- Hangs one side of a sliding fork under a gripper's top plate, at the right height.
- Datum: underside of the top plate, midway between two rail blocks.
- Rail blocks: centres at x = ±51 mm, each 77.5 long and 44 wide, with four M5 threads at ±18 along and ±16 across. The screws come down through the top plate.
- The fork's crossbars have their top 38 mm below the blocks' top faces.
- An air cylinder between plate and crossbars reaches 50 mm below the plate, and must not touch them.
- Both sides of the fork must hang level.
- Load on each side: about 400 N and 120 N m, with the bag pressed onto the fork.
- 240 a year.

Without a packer the crossbars would lie 38 mm below the plate, and the cylinder needs 50. So the packer has to be more than 12 mm high. At 13 mm the cylinder clears the crossbars by 1 mm, and the gripper stays low.

One bar on top of both blocks, instead of a pad for each, gives them a common face. It is 180 mm long, just past the blocks' outer ends at 89.75 mm, and 44 mm wide like the blocks.

It is sawn from 6061 flat bar, which is light, and the screws keep it squeezed. The bar is faced to height, because a difference between the two sides would tilt the fork.

Eight 5.5 mm holes let the M5 screws pass straight through into the blocks. The packer needs no threads, and the blocks can settle on their rail before the screws are tightened.

The model, in CadQuery:

```python
"""Block packer. z = 0 is its lower face, on the rail blocks; the underside of the top plate is at z = 13."""

import cadquery as cq


def corners(width, height, x=0, y=0):
    """The four corners of a rectangle about x, y."""
    return [(x + i * width / 2, y + j * height / 2) for i, j in ((-1, -1), (1, -1), (1, 1), (-1, 1))]


CLEAR = {3: 3.4, 4: 4.5, 5: 5.5, 6: 6.6, 8: 9, 10: 11, 12: 13.5, 16: 17.5}
FORK_GUIDE = dict(w=20, h=17.5, waist=14.6, pitch=60, hole=6, sink=(9.5, 8.5), top=30, gap=4.6, block=44, long=77.5, steel=50.5, holes=corners(32, 36), m=5, deep=6)
FORK_BLOCK_X = (-222, -120)
PACKER = (180, 44, 13)
PACKER_X = sum(FORK_BLOCK_X) / 2
PACKER_HOLES = [(x - PACKER_X + b, a) for x in FORK_BLOCK_X for a, b in FORK_GUIDE["holes"]]

packer = (
    cq.Workplane("XY")
    .box(*PACKER, centered=(True, True, False))
    .faces(">Z")
    .workplane(origin=(0, 0, PACKER[2]))
    .pushPoints(PACKER_HOLES)
    .hole(CLEAR[5])
)

result = packer
```
